- Purpose: sets the axial position of parts in a robot wrist, so that bearings run without play and gears with the right backlash. The fitter adjusts it after measuring.
- One design serves three joints in each arm. The nominal gap is 0.5 mm in all of them.
- From the common centre: the tightest joint is a bore of 35 mm. In two joints a 16 mm spigot passes through the middle.
- Six M4 screws on a 27 mm circle, at 0°, 60° and so on. Two 4 mm dowels on the same circle, at 90° and 270°.
- The screws clamp the joint with about 40 kN.
- Runs in or near gear oil.
- 360 a year, two arms to a machine.

All three joints share one hole pattern, so one ring fits them all. Its outside is 34.6 mm, to drop into the 35 mm bore, and its hole is 16.3 mm, to pass the spigot.

Screws and dowels all get 4.5 mm holes. The dowels locate the parts themselves, so the shim needs no close fit on them. The eight holes leave 2.5 mm between a dowel hole and its neighbours, and 1.5 mm to the rim.

About 600 mm² of metal remains, so 40 kN presses on it with 66 MPa, well below the yield of 304. The shim will not settle and upset the gears.

I cut it by laser from 0.8 mm stainless shim stock, which is flat and even in thickness. The fitter grinds it down to the measured gap.

A shim cut at the nominal 0.5 mm would have nothing to grind off there, and would be too thin for every gap that measures more. The 0.8 mm leaves 0.3 mm to grind off at the nominal gap and serves gaps of up to 0.8 mm.

The part in CadQuery (millimetres):

```python
"""Flange shim. Ground to thickness at assembly: under the driven trunnion it sets the bearings of axis 5, and under a hypoid wheel its backlash."""

import math
import cadquery as cq


def polar(r, angle, centre=(0, 0)):
    return (centre[0] + r * math.cos(math.radians(angle)), centre[1] + r * math.sin(math.radians(angle)))


def ring(d, count, first=0, centre=(0, 0)):
    return [polar(d / 2, first + 360 * k / count, centre) for k in range(count)]


CLEARANCE = {3: 3.4, 4: 4.5, 5: 5.5, 6: 6.6, 8: 9, 10: 11, 12: 13.5, 16: 18, 20: 22}
TRUNNION_D = 35
SHIM_T = 0.5  # the nominal gap
SHIM_STOCK = 0.3  # to grind off at the nominal gap
TRUNNION_SCREWS = ring(27, 6)
WHEEL_DOWELS = ring(27, 2, 90)

shim = (
    cq.Workplane("XY")
    .circle(TRUNNION_D / 2 - 0.2)
    .circle(16.3 / 2)
    .pushPoints(TRUNNION_SCREWS + WHEEL_DOWELS)
    .circle(CLEARANCE[4] / 2)
    .extrude(SHIM_T + SHIM_STOCK)
)

result = shim
```
